Inside the crossbeam of a hand-guided wheel rim gripper, two toothed racks run past opposite sides of a pinion to keep the jaws centred, and this part must hold them in mesh. From the beam's middle, the racks run along the beam, 14 mm high, with their backs 14 mm either side of the pinion's upright axis; the 20 mm pinion comes up from below on a 22 mm pilot, and the 13 mm head of its screw ends 13.5 mm above the middle. The beam's cavity is 44 mm square with 3 mm corner radii and, along the middle of any one wall, a weld seam up to 6 mm wide and 1.2 mm high, the jaws' liners close the cavity off 12 mm to each side along the beam, each rack carries up to 100 N at 70 mm/s and draws its tip back to 11 mm from the middle at full opening, and 40 guides are needed a year.

The teeth push each rack outward with 100 x tan 20° = 36 N, on a back face of about 300 mm². That is little pressure, so the choice is about sliding: acetal runs on steel without wear to the racks, and it is milled from plate.

The shape is a block with one channel, open below so that pinion and pilot can enter. The channel is 28.3 mm wide, which leaves each rack 0.15 mm of play. It is 36 mm deep, and the guide rests on the cavity's lower wall, 22 mm below the middle, so the channel's floor passes 36 - 22 - 13.5 = 0.5 mm over the screw's head. Both ends flare by 1 mm a side, to lead the racks in when they are fitted. At full opening a rack's tip, 11 mm from the middle, is still just inside.

Outside, 42.8 mm square slides into the cavity with 0.6 mm a side, and 2.5 mm chamfers clear the beam's corner radii. Plain sides would not clear the beam's seam: on a side wall, a seam 1.2 mm high would push the guide 0.6 mm across, and the racks, with 0.15 mm of play, would jam. So its top and both sides have a groove 8 mm wide and 1.2 mm deep along the middle, from end to end. The width allows for the guide's middle lying 0.6 mm off the seam's, and 6 mm of wall is left behind each rack. A seam on the lower wall lies under the open channel. At 23.6 mm long it sits between the liners, which keep it in place without a screw.

The part in OpenSCAD (millimetres):

```openscad
// Rack guide. Straddles the pinion and holds both racks in mesh: a channel along X, open toward +Z.
//
// Drawn upside down: X runs along the beam, +Z points down, and z = 0 is the open face, which rests 22 mm below the beam's middle.

$fn = 96;

eps = 0.01;

liner_from = 12;
module_size = 1;
pinion_teeth = 18;
pitch_r = module_size * pinion_teeth / 2;
rack_t = 6;
rack_back = pitch_r - module_size + rack_t;

guide_l = 2 * liner_from - 0.4;
guide_w = 2 * rack_back + 0.3;
guide_depth = 36;
guide_lead = 1;
guide_out = 42.8;
guide_edge = 2.5;
guide_groove_w = 8;  // clears the beam's seam, on whichever wall it lies
guide_groove_depth = 1.2;

// Outer section across the beam, centred on the origin
module section() {
    difference() {
        hull() {
            square([guide_out, guide_out - 2 * guide_edge], center = true);
            square([guide_out - 2 * guide_edge, guide_out], center = true);
        }
        translate([0, -guide_out / 2])
            square([guide_groove_w, 2 * guide_groove_depth], center = true);
        for (s = [-1, 1])
            translate([s * guide_out / 2, 0])
                square([2 * guide_groove_depth, guide_groove_w], center = true);
    }
}

// Channel in plan, flared at both ends
module mouth() {
    x1 = guide_l / 2 - guide_lead;
    y1 = guide_w / 2;
    x2 = guide_l / 2 + guide_lead;
    y2 = guide_w / 2 + 2 * guide_lead;
    polygon([
        [x1, -y1], [x2, -y2], [x2, y2], [x1, y1],
        [-x1, y1], [-x2, y2], [-x2, -y2], [-x1, -y1]
    ]);
}

module guide() {
    difference() {
        translate([0, 0, -guide_out / 2])
            rotate([90, 0, 90])
                linear_extrude(height = guide_l, center = true)
                    section();
        translate([0, 0, -guide_depth])
            linear_extrude(height = guide_depth + eps)
                mouth();
    }
}

guide();
```
